A ring is wanted that keeps a ceramic disc, 14.7 mm across, inside a crystal holder, and that a technician can take out and refit at the bench at every crystal change. Starting from the disc's upper face, the holder has a groove 15.9 mm in diameter and 0.7 mm high in a 15 mm bore, and contacts that carry the signal reach out to 5 mm from the axis, which the earthed ring must not touch. A contact spring pushes the disc against it with less than 2 N, it works in vacuum at 1e-7 mbar with bakeout at 130 °C, and six per sensor head make 1,200 a year.

The load is small; reaching over the disc is the harder part. A round ring of 0.6 mm wire in the 15.9 mm groove would be 14.7 mm inside, exactly the disc's diameter, and would hold nothing.

I therefore bend the wire into an open pentagon. Its five rounded corners reach the bottom of the groove, 0.45 mm beyond the bore, and its straight sides cut across above the disc. The sides come in to 6.3 mm from the axis, which puts the full width of the wire over the ceramic at the middle of each whole side and still leaves 1.3 mm to the live contacts.

The fifth side is left open by 3.8 mm between the wire's ends. Pinching them shrinks the ring by the 0.9 mm it needs to pass the bore. Hard 301 spring wire springs back after this, time after time. All bends have a 2 mm radius at the wire's centre, so one tool forms the ring, and the wire has 0.1 mm of play in the groove's height.

The model, in OpenSCAD:

```openscad
// Snap ring. An open polygon of wire: its corners lie in the groove, its sides over the ceramic disc.
// z = 0 is the middle of the wire, 0.3 mm above the disc's upper face.

$fn = 96;

SNAP_WIRE = 0.6;
SNAP_GROOVE_D = 15.9;
SNAP_CORNERS = 5;
SNAP_R = 2;
SNAP_LEG = 1.4;
SNAP_REACH = (SNAP_GROOVE_D - SNAP_WIRE) / 2 - SNAP_R;  // to the centres of its bends
SNAP_FLAT = SNAP_REACH * cos(180 / SNAP_CORNERS) + SNAP_R;
SNAP_SIDE = 2 * SNAP_REACH * sin(180 / SNAP_CORNERS);

end = SNAP_SIDE / 2 - SNAP_LEG;
bend_steps = 24;

// The wire's centre line: [x, y, direction of its outer side]
bends = [
    for (k = [0 : SNAP_CORNERS - 1], j = [0 : bend_steps])
        let (mid = 360 / SNAP_CORNERS * (k + 0.5),
             a = 360 / SNAP_CORNERS * (k + j / bend_steps))
        [SNAP_REACH * cos(mid) + SNAP_R * cos(a),
         SNAP_REACH * sin(mid) + SNAP_R * sin(a),
         a]
];
path = concat([[SNAP_FLAT, end, 0]], bends, [[SNAP_FLAT, -end, 0]]);

// Round wire along a flat path
module wire(path, d) {
    n = $fn;
    last = len(path) - 1;
    points = [
        for (p = path, i = [0 : n - 1])
            let (t = 360 * i / n, r = d / 2 * cos(t))
            [p[0] + r * cos(p[2]), p[1] + r * sin(p[2]), d / 2 * sin(t)]
    ];
    sides = [
        for (s = [0 : last - 1], i = [0 : n - 1])
            let (j = (i + 1) % n)
            [s * n + i, s * n + j, (s + 1) * n + j, (s + 1) * n + i]
    ];
    caps = [
        [for (i = [n - 1 : -1 : 0]) i],
        [for (i = [0 : n - 1]) last * n + i]
    ];
    polyhedron(points = points, faces = concat(sides, caps), convexity = 4);
}

wire(path, SNAP_WIRE);
```
